Eight spring contacts of a data socket must be held in line while they are soldered to a board, and afterwards under load. The piece that holds them also carries the plug's nose. Datum: the socket's face and underside; mm.

- Housing bay: 12.4 wide at the rear, 12.2 at the front, 1.4 to 6.65 up; its front 0.55, from 2.25 back, only 1.5 to 5.25 up.
- Board: front face 13 back, soldered at the contacts.
- Contacts: strip 0.65 x 0.4, pitch 1.02, alternately centred 5.8 and 4.3 up; keep the middle 8.8 free ahead of 11.9 back.
- Plug: carried 6.5 up from about 6 back.
- Door lugs above both sides sweep a radius of 9.1 about an axis 2.45 back, 15.03 up.
- Pins from the board reach 12.7 back, 2.65 up, as far as 4.7 from the centre.
- Each contact pushes with up to 2 N.
- V-0; 500,000 a year.

Soldering takes place just behind this piece, so polycarbonate would soften. PBT with 30% glass, V-0, bears the heat and can still be staked. A two-plate mould makes it.

Two runners, 1.55 wide and 9 apart, leave the middle free for the contacts. Their tops lie 5.1 up at the front, which passes under the housing's low part and clears the door's lugs. From 4.3 to 6.1 back they ramp up to 6.5 to carry the plug.

A bar 1.0 deep joins the runners at the rear. It has four grooves on top and four below, 0.70 wide for the 0.65 strip, with 1.1 of plastic between the two rows. The grooves are moulded open, since a two-plate mould can't form closed heads, nor could a contact be laid under them. On each side of a groove a rib 0.31 wide and 0.75 deep stands 0.75 proud of the bar. Once the contacts are in, the ribs are staked into heads 0.35 thick, which close over each contact: two ribs hold the 0.35 mm³ of a head (1.32 x 0.75 x 0.35). The upper ribs reach 6.75 up, 0.10 higher than the bay, so they must be staked before the piece goes into the housing; their heads end 6.35 up, 0.30 below the bay's top.

A relief 0.5 deep across the lower rear clears the board's pins by 0.25.

The model, in CadQuery:

```python
"""Sled, as it is moulded, with its grooves open and its ribs upright, before staking."""

import cadquery as cq

DRAFT = 0.5
PITCH = 1.02
PIN_X = {pin: (4.5 - pin) * PITCH for pin in range(1, 9)}
STRIP_T = 0.4
SPRING_W = 0.65
ROW_Z = (5.8, 4.3)
STRAIGHT, STEPPED = 0, 1
PINS = (1, 3, 5, 7), (2, 4, 6, 8)
SLED_W, SLED_Y, SLED_Z, RUNNER_GAP = 12.1, (2.45, 12.95), (1.5, 6.5), 9
RAMP_Y, RAMP_Z, BAR_Y = (4.3, 6.1), 5.1, (11.9, 12.9)
BAR_Z = (ROW_Z[STEPPED] - STRIP_T / 2, ROW_Z[STRAIGHT] + STRIP_T / 2)
RIB_Y, RIB_W, RIB_H = (12.1, 12.85), 0.31, 0.75  # two ribs fill a head of 1.32 x 0.75 x 0.35
AXIS_Z = 7.55
IDC_ROW = 4.9
IDC_Z = (AXIS_Z - IDC_ROW, AXIS_Z + IDC_ROW)


def across(ys, width, zs, xs=(0,)):
    """Blocks across the jack, one about each x."""
    return (
        cq.Workplane("XY")
        .pushPoints([(x, ys[0], zs[0]) for x in xs])
        .box(width, ys[1] - ys[0], zs[1] - zs[0], centered=(True, False, False))
    )


def both(x):
    return -x, x


def about(middle, size):
    return middle - size / 2, middle + size / 2


def ribs():
    """A rib on each side of each groove; the two are staked into a head over the contact."""
    upper, lower = (
        across(RIB_Y, RIB_W, zs, [PIN_X[pin] + x for pin in pins for x in both((SPRING_W + 0.05 + RIB_W) / 2)])
        for pins, zs in zip(PINS, ((BAR_Z[1], BAR_Z[1] + RIB_H), (BAR_Z[0] - RIB_H, BAR_Z[0])))
    )
    return upper.union(lower)


runner_w = (SLED_W - RUNNER_GAP) / 2
runners = both((SLED_W - runner_w) / 2)

# Two runners, which reach under the housing's shelf; their tops ramp up to carry the plug's nose
sled = (
    cq.Workplane(cq.Plane(origin=(0, 0, RAMP_Z), xDir=(-1, 0, 0), normal=(0, 0, -1)))
    .pushPoints([(x, sum(SLED_Y) / 2) for x in runners])
    .rect(runner_w, SLED_Y[1] - SLED_Y[0])
    .extrude(RAMP_Z - SLED_Z[0], taper=DRAFT)
)
top = [(RAMP_Y[0], RAMP_Z), (SLED_Y[1], RAMP_Z), (SLED_Y[1], SLED_Z[1]), (RAMP_Y[1], SLED_Z[1])]
for x in runners:
    sled = sled.union(cq.Workplane("YZ", origin=(x, 0, 0)).polyline(top).close().extrude(runner_w / 2, both=True))

# Room for the lower IDCs' tails
sled = sled.cut(across((SLED_Y[1] - 0.5, SLED_Y[1]), SLED_W, (0, IDC_Z[0] + 0.6)))

# A bar, with grooves above for the straight contacts and below for the stepped ones
sled = sled.union(across(BAR_Y, RUNNER_GAP + 0.2, BAR_Z))
for pins, z in zip(PINS, ROW_Z):
    sled = sled.cut(across(BAR_Y, SPRING_W + 0.05, about(z, STRIP_T), [PIN_X[pin] for pin in pins]))
sled = sled.union(ribs())

result = sled
```
